When the leg rest of a power wheelchair is raised, each of the rider's calves lies on a pad. This part is the pad's soft core.

It is glued to a flat plate of 150 x 150 mm with 40 mm corner radii; on the side toward the leg rest's column, a tongue 68 mm wide runs on from the plate. A fabric cover, 1 mm thick, is stretched over the core and should end flush with the plate's edge all round, but for the tongue. The rider weighs up to 113 kg, so a lower leg with its foot brings about 70 N. Many riders have no feeling in their legs, and must not lie on a hard edge.

We need six a year.

A leg without feeling needs a spread load and no edge. A round calf doesn't touch the whole face: 120 mm thick and sunk in by 15 mm, it lies on a strip about 80 mm wide. Over 80 x 148 mm, 70 N is about 6 kPa. Upholstery foam that gives 40% at 4 to 5 kPa carries this at about half its thickness, so an ordinary firm grade will do, and the shape does the rest.

I take 1 mm off the plate's outline for the cover: 148 x 148 mm with 39 mm corners. The core is 31 mm thick, for 32 with its cover. Round the top runs a 12 mm radius, so the calf rolls off the side, and the fabric draws over it without a sharp fold. Below it, 19 mm of upright side remain to carry the cover down to the plate.

The back is flat for the glue. A mould makes no sense for six a year, so the core is routed from a slab, outline and rounded edge together.

The part in FreeCAD (millimetres):

```python
"""Calf foam."""

import FreeCAD as App
import Part
from FreeCAD import Vector

CLOTH = 1
CALF_W = 150
CALF_H = 150
CALF_THICK = 32
CALF_R = 40
CALF_EDGE = 13


def block(x0, x1, y0, y1, z0, z1, r=0):
    body = Part.makeBox(x1 - x0, y1 - y0, z1 - z0, Vector(x0, y0, z0))
    if r:
        upright = [e for e in body.Edges if e.BoundBox.ZLength > (z1 - z0) / 2]
        body = body.makeFillet(r, upright)
    return body


def soft_block(width, length, height, corner, edge, inset):
    top = height - inset
    body = block(inset - width / 2, width / 2 - inset, inset - length / 2, length / 2 - inset, 0, top, corner - inset)
    rim = [e for e in body.Edges if e.CenterOfMass.z > top - 0.01]
    return body.makeFillet(edge - inset, rim)


inset = CLOTH

result = soft_block(CALF_W, CALF_H, CALF_THICK, CALF_R, CALF_EDGE, inset)
Part.show(result)
```
